- Grips a motor's plain shaft and turns a gearbox's first sun. Users must be able to release and refit it many times without marking the shaft.
- Datum: motor mounting face, z = 0, positive into the gearbox.
- Motor shaft: 10 mm, ending between z = 20 and 31.
- Tool access: two 10 mm side holes at z = 10, on opposite sides, their axes 6.5 mm either side of the centre line.
- Surrounding bore: 38.1 mm.
- Bearing: 17 mm bore, z = 23.5 to 30.5, inner ring 21.2 mm across. A circlip in front of it leaves 21.8 mm free.
- Sun: ground shank 8.04 mm, 6 long, shoulder at z = 37.5.
- A carrier with a 17 mm bore turns around the inner end, from z = 34.1.
- Peak torque 3.2 Nm at 3,000 rpm, so balance matters.
- 3,000 a year.

Friction holds a plain shaft without marking it. I slit the hub on both sides and close it with two opposed M4 screws, which balance each other. At about 6 kN each they grip some 2 × 6,000 × 0.1 × 10 mm = 12 Nm, less what bends the jaws, against 3.2 Nm.

The jaws are 22.5 mm across and 10 mm long. The screws lie 8 mm off the axis, which leaves at least 0.8 mm of wall to the bore. Behind the jaws a 14 mm waist, with a 2 mm wall, lets them flex; the slit is 16 mm deep. This needs a strong, springy steel: 42CrMo4, turned, drilled, slit, ground on journal and bore, and blackened.

The hub starts 5 mm behind the motor face, and its 26.5 mm bore takes the longest shaft with 0.5 mm to spare. A 17.005 mm journal presses into the bearing between a 20 mm collar and a circlip groove. The 15 mm nose holds the sun in an 8 mm hole.

The model, in build123d:

```python
"""Clamping hub. Here z = 0 is the nose's end, at the brief's z = 37.5, and z rises toward the motor."""

from build123d import *

EDGE, LEAD = 0.3, 0.5  # broken edges, lead-in chamfers
SCREW_D = 4
FLANGE_L = 17
PILOT_H = 2  # NEMA 23 pilot on the output face
RIB_W = 1.5
RING_L = 38
HOUSING_L = 11
SHOULDER_Z = 5.5
ADAPTER_L = 25
MODULE = 0.6
SUN_TEETH = {1: 18, 2: 24}
SHANK_D = {1: 8, 2: MODULE * SUN_TEETH[2]}
RELIEF_W, RELIEF_DEPTH = 1, 0.3  # at ground shoulders
CAGE_GAP = 0.5
CAGE_L = {1: 14, 2: 22}
CARRIER_BOSS_H = 3
NOSE_IN = 3  # how far the hub's nose reaches into the first carrier
HUB_D = 22.5
HUB_SETBACK = 5
SLIT_W = 1
HUB_BORE = 10  # H7, for NEMA 23 and 24 motors with a 10 mm shaft
MOTOR_SHAFT_L = 31  # the longest that it takes
JAW_L, SLIT_DEPTH, WAIST_D = 10, 16, 14  # the jaws flex at the waist
HUB_COLLAR_D, HUB_COLLAR_L, NOSE_D, NOSE_L = 20, 2, 15, 4
CLAMP_OFFSET = 8
CLAMP_SEAT = 4
CLAMP_HOLE = 4.2
CLAMP_BORE = 7.5
JOURNAL_D = 17.005
OUT_BEARING_W = 10
IN_BEARING_W = 7
SHAFT_CLIP = dict(groove=16.2, t=1, lug=3.8, back=2.3, hole=1.7, gap=3.3)  # DIN 471 17 x 1
CLIP_PLAY = 0.1
HOUSING_Z = FLANGE_L + RING_L
ADAPTER_Z = HOUSING_Z + HOUSING_L
MOTOR_Z = ADAPTER_Z + ADAPTER_L
RIB_Z = OUT_BEARING_W - PILOT_H
REAR_BEARING_Z = RIB_Z + RIB_W
CAGE_Z = {2: REAR_BEARING_Z + OUT_BEARING_W + CAGE_GAP}
CAGE_Z[1] = CAGE_Z[2] + CAGE_L[2] + CAGE_GAP
SUN_Z = {1: CAGE_Z[1] + CAGE_L[1] - NOSE_IN, 2: CAGE_Z[1] - CARRIER_BOSS_H}
IN_BEARING_Z = HOUSING_Z + SHOULDER_Z
HUB_L = MOTOR_Z - HUB_SETBACK - SUN_Z[1]
HUB_BORE_DEPTH = MOTOR_SHAFT_L - HUB_SETBACK + 0.5
HUB_GROOVE_Z = IN_BEARING_Z - SUN_Z[1]
HUB_COLLAR_Z = HUB_GROOVE_Z + IN_BEARING_W
CLAMP_Z = HUB_L - JAW_L / 2
UP = (Align.CENTER, Align.CENTER, Align.MIN)
DOWN = (Align.CENTER, Align.CENTER, Align.MAX)


def half_section(*corners):
    """The sketch of a turned piece, from corners (diameter, z) or (diameter, z, chamfer)."""
    with BuildSketch(Plane.XZ) as section:
        Polygon(*[(d / 2, z) for d, z, *_ in corners], align=None)
        for d, z, size in (corner for corner in corners if len(corner) == 3):
            chamfer(section.vertices().sort_by_distance((d / 2, z))[0], size)
    return section.sketch


def ring_groove(inner_d, outer_d, z, width):
    """The ring that a groove takes away, from z upward."""
    with BuildPart() as ring:
        with BuildSketch(Plane.XY.offset(z)):
            Circle(outer_d / 2)
            Circle(inner_d / 2, mode=Mode.SUBTRACT)
        extrude(amount=width)
    return ring.part


def clamp_places():
    """The seats of the two opposed clamp screws."""
    return [Rot(0, 0, turn) * Pos(CLAMP_OFFSET, CLAMP_SEAT, CLAMP_Z) * Rot(-90, 0, 0) for turn in (0, 180)]


waist, jaws, floor, slot = HUB_COLLAR_Z + HUB_COLLAR_L, HUB_L - JAW_L, HUB_L - HUB_BORE_DEPTH, SHAFT_CLIP["t"] + CLIP_PLAY
with BuildPart() as hub:
    revolve(half_section(
        (SHANK_D[1], 0, EDGE), (NOSE_D, 0, EDGE), (NOSE_D, NOSE_L), (JOURNAL_D, NOSE_L, EDGE), (JOURNAL_D, HUB_COLLAR_Z), (HUB_COLLAR_D, HUB_COLLAR_Z),
        (HUB_COLLAR_D, waist), (WAIST_D, waist), (WAIST_D, jaws), (HUB_D, jaws), (HUB_D, HUB_L, EDGE), (HUB_BORE, HUB_L, LEAD), (HUB_BORE, floor), (SHANK_D[1], floor)), Axis.Z)
    add(ring_groove(SHAFT_CLIP["groove"], JOURNAL_D, HUB_GROOVE_Z - slot, slot), mode=Mode.SUBTRACT)
    add(ring_groove(JOURNAL_D - 2 * RELIEF_DEPTH, JOURNAL_D, HUB_COLLAR_Z - RELIEF_W, RELIEF_W), mode=Mode.SUBTRACT)
    add(ring_groove(HUB_BORE, HUB_BORE + 2 * RELIEF_DEPTH, floor, RELIEF_W), mode=Mode.SUBTRACT)
    with Locations((0, 0, HUB_L)):
        Box(2 * HUB_D, SLIT_W, SLIT_DEPTH, align=DOWN, mode=Mode.SUBTRACT)
    with Locations(*clamp_places()):
        Cylinder(CLAMP_BORE / 2, HUB_D, align=UP, mode=Mode.SUBTRACT)
        Cylinder(CLAMP_HOLE / 2, CLAMP_SEAT, align=DOWN, mode=Mode.SUBTRACT)
        Cylinder(SCREW_D / 2, HUB_D, align=DOWN, mode=Mode.SUBTRACT)

result = hub.part
```
